Design the middle body of a small servo, 200,000 a year, between two shells of about 36 x 15.4 mm that meet it at z 1.7 and 16.3 (from the servo's underside; x from its centre) and are drawn together by four 1.4 mm screws at 32.6 x 12.0 mm. Below, it holds a 12 mm motor at x -9.1 (face z 15.4, 5 mm pilot, pinion to z 17.8), a 9 mm square potentiometer at x 6.3, a board with its back at z 3.2, and a lead boot at z 3.5, squeezed to 4.8 x 2.4 mm. Above, it carries 1.2 mm gear pins from x -1.9, z 14.8 and x -9.1, z 18.7, and a 4 mm bearing bore at x 6.3, z 19.45; an 11.75 mm wheel on the first pin reaches the motor pinion at z 16.75 to 17.55, a cup gear of 7.2 mm bore covers the second pin's foot, and the output's 1.2 mm stop pin (radius 4.5 mm, from z 16.95) lands at ±97 degrees with 73 N.

Every gear centre depends on this part, so motor, pins and bearing all locate on one deck, 1.2 mm thick. I mould it in PA6-GF30, which is stiff in thin walls, and core it from both ends with 0.5 degree of draft.

The second pin stands right above the motor pinion. A 6.6 mm tower bridges the pinion and stays 0.3 mm inside the cup gear. It is cut back 0.2 mm clear of the wheel, which opens a window for the mesh. The core inside the tower has 10 degrees of draft, so that it shuts on the cavity there without scraping.

A 5.04 mm bore centres the motor, and a peg sets its angle. The bearing sits on a hollow boss, through which the potentiometer's shaft rises. Two lugs, 2.8 mm high, stop the output. Their hollows cradle the pin over about 2 mm, so 73 N gives 73 / (1.1 x 2) = 33 MPa. The motor's wall and two side ribs end at z 3.2 as ledges for the board.

The model, in build123d:

```python
"""Middle case."""

import math
from build123d import *

DRAFT = 0.5
SLOPE = math.tan(math.radians(DRAFT))
LEAD_IN = 0.2
CASE_L = 36.0
CASE_W = 15.4
CORNER_R = 0.9
WALL = 1.1
COVER_Z = 1.7
SEAM_Z = 16.3
FIT, STACK_PLAY = 0.05, 0.15  # play a side at the locating lips, and over what must not hold a seam open
TOP_L = 35.8
EAR_Z = 19.3
TONGUE_W = 8.8  # the middle case's end walls rise between the top case's corner posts
SKIRT_W = 15.3
SCREW_X, SCREW_Y = 32.6, 12.0
SCREW_CLEAR_D = 1.6
SCREW_PILOT_D = 1.2
POST_R, ROOM_R = 1.7, 0.4
LIP_T = 0.8
FAST_STAGE = (0.3, 10, 38, 0.42, 20)
LAST_STAGE = (0.4, 11, 30, 0.3, 25)  # coarse, stout teeth for the brass output wheel
STAGES = [FAST_STAGE] * 3 + [LAST_STAGE]
BACKLASH = (0.055, 0.04, 0.03, 0.025)  # taken off the wheels' teeth: most in the fast stages, which must not run tight on moulded centres; with the play on the pins it is under 1 degree at the output
CENTRES = [m * (z1 + z2) / 2 for m, z1, z2, _, _ in STAGES]
WHEELS = [(m, z2, -shift, thinning, angle) for (m, _, z2, shift, angle), thinning in zip(STAGES, BACKLASH)]
OUTPUT_X = 6.3
CENTRE_X = OUTPUT_X - CENTRES[3]
MOTOR_X = CENTRE_X - CENTRES[0]
TIP_ROOM = 0.2  # between a wheel's teeth and what stands still
EDGE = 0.1
PIN_D = 1.2
PIN_TIGHT = 0.01
CENTRE_PIN_Z = 14.8
SHORT_PIN_Z = 18.7
OUTPUT_Z = 19.45
STOP_R = 4.5
STOP_PIN_D = 1.2
STOP_ANGLE = 97  # the hard stops lie beyond the controller's range of 90 degrees each way, and short of the potentiometer's own ends at 105
LOWER_BEARING = (4.0, 7.0, 2.0)
DECK_T, LIP_H, LIP_LEAN, LIP_GAP = 1.2, 0.7, 5.0, 6.0
DECK_Z = SEAM_Z - DECK_T
CENTRE_BOSS_D, CENTRE_BOSS_Z, CENTRE_PAD_Z = 2.8, 16.6, 14.0
TOWER_D, TOWER_ROOM_Z, TOWER_ROOF_Z, TOWER_BOSS_D, TOWER_Z = 6.6, 18.1, 19.1, 3.2, 20.3
WINDOW_DRAFT = 10.0  # of the room in the tower, whose core shuts on the cavity in the window
PEDESTAL_D, POT_BORE = 4.8, 2.3
LUG_REACH, LUG_Z, LUG_SEAT_R, LUG_SEAT_DEPTH = 6.1, 19.1, 0.7, 0.4
RIB_T, RIB_H, LEDGE_W = 0.9, 2.6, 0.9
POT_BOSS_D, POT_PILOT_L = 3.1, 3.4
MOTOR_Z = DECK_Z + 0.3  # the motor's seat is let into the deck, so that its back clears the board
MOTOR_D = 12.0
MOTOR_BOSS_D = 5.0
MOTOR_PLAY = 0.1
MOTOR_BOSS_PLAY = 0.04
PEG_D = 1.2
PEG_L = 0.7
MOTOR_PEG, POT_PEG = (-4.3, 0), (-2.0, 3.2)
POT_SIDE, POT_H, POT_PLAY, POT_COLLAR_D, POT_COLLAR_H = 9.0, 3.5, 0.03, 3.2, 0.8
POT_Z = DECK_Z - 0.1  # it seats on its two ears, clear of the deck
POT_EAR_PITCH = 12.2
POT_EAR_T = 0.7
BOARD_T = 0.8
BOARD_Z = 2.4
LEDGE_Z = BOARD_Z + BOARD_T
BOOT_Z, CORE_D = 3.5, 1.2
BOOT_NOTCH = (4.8, 2.4)
JAW_L = 1.9
UP = (Align.CENTER, Align.CENTER, Align.MIN)


def level(z):
    return Plane.XY.offset(z)


def tip_d(module, teeth, shift, *_):
    return module * (teeth + 2 + 2 * shift)


def room_outline(length, width, inset=0.0):
    """The plan of the room in a case part of that outside size: the four screw posts stand in its corners."""
    post = POST_R + inset
    with BuildSketch() as room:
        Rectangle(length - 2 * (WALL + inset), width - 2 * (WALL + inset))
        with GridLocations(SCREW_X + 2 * post, SCREW_Y + 2 * post, 2, 2):
            RectangleRounded(4 * post, 4 * post, post, mode=Mode.SUBTRACT)
        fillet([v for v in room.vertices() if abs(v.X) > length / 2 - WALL - inset - 0.01 or abs(v.Y) > width / 2 - WALL - inset - 0.01], ROOM_R)
    return room.sketch


def drafted(plan, z, height):
    """Each face of a plan drawn up from z, or down, with draft on all its sides."""
    prisms = [Solid.extrude(Pos(0, 0, z) * face, (0, 0, height)) for face in plan.faces()]
    return [p.draft(p.faces().filter_by(lambda f: abs(f.normal_at().Z) < 0.1), level(z), math.copysign(DRAFT, height)) for p in prisms]


def lead_in(diameter, x, y, z, way, size=LEAD_IN):
    """The cone that breaks the mouth of a hole; way is +1 if the hole runs up from z."""
    return Solid.make_cone(diameter / 2 + size, diameter / 2 - size, 2 * size, Plane((x, y, z), z_dir=(0, 0, way)))


SCREWS = [(sx * SCREW_X / 2, sy * SCREW_Y / 2) for sx in (-1, 1) for sy in (-1, 1)]
POT_SCREWS = [(OUTPUT_X + side * POT_EAR_PITCH / 2, 0) for side in (-1, 1)]


def make_peg():
    with BuildPart() as peg:
        Cylinder(PEG_D / 2, PEG_L, align=UP)
        chamfer(peg.edges().group_by(Axis.Z)[-1], LEAD_IN)
    return peg.part


def make_lower_room():
    """All that the core forms in the middle case: board recess, motor bore, potentiometer pocket and through holes."""
    depth = DECK_Z - LEDGE_Z
    bore = MOTOR_D + MOTOR_PLAY + 2 * SLOPE * depth
    pocket = POT_SIDE + 2 * POT_PLAY
    with BuildPart() as room:
        with BuildSketch(level(COVER_Z)):
            add(room_outline(CASE_L, CASE_W))
        extrude(amount=LEDGE_Z - COVER_Z)
        # The wall round the motor and two ribs at the lead end stop at the board, and are its ledges
        with BuildSketch(mode=Mode.PRIVATE) as plan:
            add(room_outline(CASE_L, CASE_W))
            with Locations((MOTOR_X, 0)):
                Circle(bore / 2 + RIB_T, mode=Mode.SUBTRACT)
                Rectangle(MOTOR_D * 0.75, CASE_W, mode=Mode.SUBTRACT)
                with Locations((-MOTOR_D / 2, 0)), GridLocations(0, SCREW_Y, 1, 2):
                    Rectangle(MOTOR_D, 2 * POST_R + 1, mode=Mode.SUBTRACT)
            with Locations((OUTPUT_X + (pocket + RIB_T) / 2, 0)), GridLocations(0, CASE_W, 1, 2):
                Rectangle(RIB_T, 2 * (WALL + LEDGE_W), mode=Mode.SUBTRACT)
            # Two ribs on the end wall lengthen the upper jaw on the boot
            with Locations((CASE_L / 2, 0)), GridLocations(0, 2 * CORE_D, 1, 2):
                Rectangle(2 * JAW_L, RIB_T, mode=Mode.SUBTRACT)
            with Locations((MOTOR_X, 0)):
                Circle(bore / 2)
                Rectangle(MOTOR_X + CASE_L / 2 - WALL, SCREW_Y - 2 * POST_R - 1, align=(Align.MAX, Align.CENTER))
        add(drafted(plan.sketch, LEDGE_Z, depth))
        add(lead_in(bore, MOTOR_X, 0, LEDGE_Z, 1))
        # The motor's seat, with its peg
        with Locations((MOTOR_X, 0, DECK_Z)):
            Cylinder((MOTOR_D + MOTOR_PLAY) / 2 - 0.01, MOTOR_Z - DECK_Z, align=UP)
        with Locations((MOTOR_X, 0, MOTOR_Z)), Locations(MOTOR_PEG):
            add(make_peg(), rotation=(180, 0, 0), mode=Mode.SUBTRACT)
        # The bore that centres the motor's boss, and the room for its pinion
        pilot, room_h = MOTOR_BOSS_D + MOTOR_BOSS_PLAY, TOWER_ROOM_Z - SEAM_Z
        with Locations((MOTOR_X, 0, MOTOR_Z)):
            Cylinder(pilot / 2, SEAM_Z - MOTOR_Z, align=UP)
        add(lead_in(pilot, MOTOR_X, 0, MOTOR_Z, 1))
        with Locations((MOTOR_X, 0, SEAM_Z)):
            Cone(pilot / 2, pilot / 2 - room_h * math.tan(math.radians(WINDOW_DRAFT)), room_h, align=UP)
        # A pad under the deck takes the foot of the centre pin
        with BuildSketch(level(CENTRE_PAD_Z)):
            with Locations((CENTRE_X, 0)):
                Rectangle(2 * (POT_SCREWS[0][0] - CENTRE_X), CENTRE_BOSS_D)
            with Locations((MOTOR_X, 0)):
                Circle(bore / 2 + EDGE, mode=Mode.SUBTRACT)
        extrude(amount=DECK_Z - CENTRE_PAD_Z, mode=Mode.SUBTRACT)
        # Potentiometer pocket: two ribs on its flats, and a boss above each ear
        with BuildSketch(Plane.XZ) as ribs:
            with Locations((OUTPUT_X, DECK_Z)), GridLocations(pocket + RIB_T, 0, 2, 1):
                Rectangle(RIB_T, RIB_H, align=(Align.CENTER, Align.MAX))
            chamfer(ribs.vertices().group_by(Axis.Y)[0].sort_by(Axis.X)[1:3], 2 * LEAD_IN)
        extrude(amount=CASE_W / 2, both=True, mode=Mode.SUBTRACT)
        ear_z = POT_Z - POT_H + POT_EAR_T
        for x, y in POT_SCREWS:
            with Locations((x, y, ear_z)):
                Cylinder(POT_BOSS_D / 2, DECK_Z - ear_z, align=UP, mode=Mode.SUBTRACT)
                Cylinder(SCREW_PILOT_D / 2, POT_PILOT_L, align=UP)
            add(lead_in(SCREW_PILOT_D, x, y, ear_z, 1))
        with Locations((OUTPUT_X, 0, DECK_Z)):
            Cylinder(POT_COLLAR_D / 2 + FIT, POT_Z + POT_COLLAR_H + STACK_PLAY - DECK_Z, align=UP)
            boss_h = OUTPUT_Z + LOWER_BEARING[2] - DECK_Z
            Cone(POT_BORE / 2 + SLOPE * boss_h, POT_BORE / 2, boss_h, align=UP)
            with Locations(POT_PEG):
                Cylinder(PEG_D / 2 + FIT, PEG_L, align=UP)
        add(lead_in(POT_COLLAR_D, OUTPUT_X, 0, DECK_Z, 1))
        with Locations(*((x, y, COVER_Z) for x, y in SCREWS)):
            Cone(SCREW_CLEAR_D / 2 + SLOPE * (SEAM_Z - COVER_Z), SCREW_CLEAR_D / 2, SEAM_Z - COVER_Z, align=UP)
    return room.part


def make_middle_skin():
    """The middle case as one solid, with all that stands on its deck."""
    bore, _, width = LOWER_BEARING
    with BuildPart() as skin:
        with BuildSketch(level(COVER_Z)):
            RectangleRounded(CASE_L, CASE_W, CORNER_R)
        extrude(amount=EAR_Z - STACK_PLAY - COVER_Z, taper=DRAFT)
        # Above the seam only the two tongues are left
        with BuildSketch(level(SEAM_Z)):
            Rectangle(CASE_L, CASE_W)
            with GridLocations(CASE_L, 0, 2, 1):
                Rectangle(2 * WALL + 0.3, TONGUE_W, mode=Mode.SUBTRACT)
        extrude(amount=EAR_Z - SEAM_Z, mode=Mode.SUBTRACT)
        # The lips locate the top case between its side walls and between its corner posts, and leave a gap for wheel 1
        with BuildSketch(level(SEAM_Z)):
            add(room_outline(TOP_L, SKIRT_W, FIT))
            Rectangle(CASE_L, SKIRT_W - 2 * (WALL + FIT + LIP_T), mode=Mode.SUBTRACT)
            with Locations((CENTRE_X, 0)):
                Rectangle(LIP_GAP, CASE_W, mode=Mode.SUBTRACT)
        extrude(amount=LIP_H, taper=LIP_LEAN)
        # What stands round wheel 1 is cut back all the way up, so that gear 1 drops straight on its pin
        with BuildPart():
            # The tower over the motor pinion, with the boss for the short pin
            for diameter, top in ((TOWER_D, TOWER_ROOF_Z), (TOWER_BOSS_D, TOWER_Z)):
                with BuildSketch(level(SEAM_Z)), Locations((MOTOR_X, 0)):
                    Circle(diameter / 2)
                extrude(amount=top - SEAM_Z, taper=DRAFT)
            # The pedestal of the lower bearing
            with BuildSketch(level(SEAM_Z)), Locations((OUTPUT_X, 0)):
                Circle(PEDESTAL_D / 2)
            extrude(amount=OUTPUT_Z - SEAM_Z, taper=DRAFT)
            # The two stop lugs, each with a hollow that cradles the stop pin
            stop = math.radians(STOP_ANGLE)
            seat = Vector(STOP_R, STOP_PIN_D / 2 - LUG_SEAT_R).rotate(Axis.Z, STOP_ANGLE)
            face_x = STOP_R * math.cos(stop) - STOP_PIN_D / 2 + LUG_SEAT_DEPTH
            with BuildSketch(level(SEAM_Z)), Locations((OUTPUT_X + face_x, 0)):
                Rectangle(PEDESTAL_D / 2, 2 * LUG_REACH, align=(Align.MAX, Align.CENTER))
            extrude(amount=LUG_Z - SEAM_Z, taper=DRAFT)
            with Locations((OUTPUT_X + seat.X, 0, SEAM_Z)), GridLocations(0, 2 * seat.Y, 1, 2):
                Cylinder(LUG_SEAT_R, LUG_Z - SEAM_Z, align=UP, mode=Mode.SUBTRACT)
            room_r = tip_d(*WHEELS[0]) / 2 + TIP_ROOM
            with Locations((CENTRE_X, 0, SEAM_Z)):
                Cone(room_r, room_r + SLOPE * (TOWER_Z - SEAM_Z), TOWER_Z - SEAM_Z, align=UP, mode=Mode.SUBTRACT)
        with Locations((CENTRE_X, 0, SEAM_Z)):
            Cylinder(CENTRE_BOSS_D / 2, CENTRE_BOSS_Z - SEAM_Z, align=UP)
        for x, floor, top in ((CENTRE_X, CENTRE_PIN_Z, CENTRE_BOSS_Z), (MOTOR_X, SHORT_PIN_Z, TOWER_Z)):
            with Locations((x, 0, floor)):
                Cylinder((PIN_D - PIN_TIGHT) / 2, top - floor, align=UP, mode=Mode.SUBTRACT)
            add(lead_in(PIN_D, x, 0, top, -1, EDGE), mode=Mode.SUBTRACT)
        # The boss for the lower bearing
        with Locations((OUTPUT_X, 0, OUTPUT_Z)):
            Cylinder(bore / 2, width, align=UP)
        chamfer(skin.edges().group_by(Axis.Z)[-1], LEAD_IN)
    return skin.part


def make_boot_notch():
    with BuildPart() as notch, Locations((CASE_L / 2 - 2 * WALL, 0, COVER_Z)):
        Box(2 * WALL, BOOT_NOTCH[0], BOOT_Z + BOOT_NOTCH[1] / 2 - COVER_Z, align=(Align.MIN, Align.CENTER, Align.MIN))
    return notch.part


with BuildPart() as case:
    add(make_middle_skin())
    add(make_lower_room(), mode=Mode.SUBTRACT)
    add(make_boot_notch(), mode=Mode.SUBTRACT)

result = case.part
```
